- Each corner of a machine's base frame stands on a screw foot and rolls on a castor beside it. This part joins both to the frame's underside.
- Datum: the foot's axis. The foot is M16, with a locknut below.
- A 60 mm square rail runs along x above the part, from y = 10.5 to 70.5 mm. A second tube crosses behind the foot, beginning at x = -30 mm at the front corners and -10.5 mm at the rear.
- Castor: 84 mm square top, M8 screws from below on 64 x 64 mm, centre at x = 110, y = 24 mm.
- Left and right corners are mirror images.
- Loads: 4.4 kN on the foot, or on the castor, when the machine rocks on two of them.
- Height available under the frame: 15 mm.
- Quantity: 600 a year.

Two of the castor's screws come up under the rail, where no nut could be fitted. The plate itself must therefore hold the threads, and 10 mm of S235 does: it gives M16 five turns, and an M8 x 12 screw through the castor's 4 mm top ends inside it.

The foot's axis stands 10.5 mm clear of the rail, so its load bends the plate: 4,400 x 10.5 = 46 N m. Taking only 60 mm of plate as working, the stress is 46 MPa.

The outline is 206 x 90 mm. Its width leaves 3 mm at each side of the castor's top, and it runs 50 mm behind the foot to lap the crossing tube, so that it is welded to two members.

It is laser cut and tapped. All holes go straight through and the plate is flat, so turning it over makes the other hand, and one part serves all four corners.

The model, in build123d:

```python
"""Foot plate."""

from build123d import *

RIGHT, LEFT, REAR, FORE, UP, DOWN = (Vector(v) for v in ((1, 0, 0), (-1, 0, 0), (0, 1, 0), (0, -1, 0), (0, 0, 1), (0, 0, -1)))
SIDES = (-1, 1)
CUT = Mode.SUBTRACT
FOOT_PLATE, CASTOR_AT, CASTOR_HOLES = 10, (110, 24), (64, 64)


def span(size):
    return (-size / 2, size / 2) if isinstance(size, (int, float)) else tuple(sorted(size))


def grid(a, b, z=0):
    """The four corners of an a by b hole pattern."""
    return [(s * a / 2, t * b / 2, z) for s in SIDES for t in SIDES]


def pegs(points, way, d, long, mode=Mode.ADD):
    """A cylinder from each point along way."""
    with Locations(*(Plane(p, z_dir=way).location for p in points)):
        Cylinder(d / 2, long, align=(Align.CENTER, Align.CENTER, Align.MIN), mode=mode)


def disc(d, z0, z1, mode=Mode.ADD):
    pegs([(0, 0, min(z0, z1))], UP, d, abs(z1 - z0), mode)


def holes(points, way, d, deep):
    pegs(points, way, d, deep, CUT)


def outline(*corners):
    """A sketch through corners (x, y) or (x, y, radius)."""
    points = [c[:2] for c in corners]
    area = sum(a[0] * b[1] - a[1] * b[0] for a, b in zip(points, points[1:] + points[:1]))
    with BuildSketch() as sketch:
        Polygon(*(points if area > 0 else points[::-1]), align=None)
        for x, y, r in (c for c in corners if len(c) == 3):
            fillet(sketch.vertices().sort_by_distance((x, y, 0))[0], r)
    return sketch.sketch


def oblong(x, y, r):
    (x0, x1), (y0, y1) = span(x), span(y)
    return outline((x0, y0, r), (x1, y0, r), (x1, y1, r), (x0, y1, r))


def prism(sketch, axis, limits, mode=Mode.ADD):
    """Extrudes a sketch between two limits: one in (y, z) along "x", in (x, z) along "y", in (x, y) along "z"."""
    low, high = span(limits)
    plane = {"x": Plane.YZ.offset(low), "y": Plane.XZ.offset(-high), "z": Plane.XY.offset(low)}[axis]
    extrude(plane * sketch, high - low, dir=plane.z_dir, mode=mode)


with BuildPart() as part:
    prism(Pos(0, CASTOR_AT[1]) * oblong((-50, CASTOR_AT[0] + 46), 90, 5), "z", FOOT_PLATE)
    disc(16, *span(FOOT_PLATE), CUT)
    with Locations(CASTOR_AT):
        holes(grid(*CASTOR_HOLES, -FOOT_PLATE / 2), UP, 8, FOOT_PLATE)

result = part.part
```
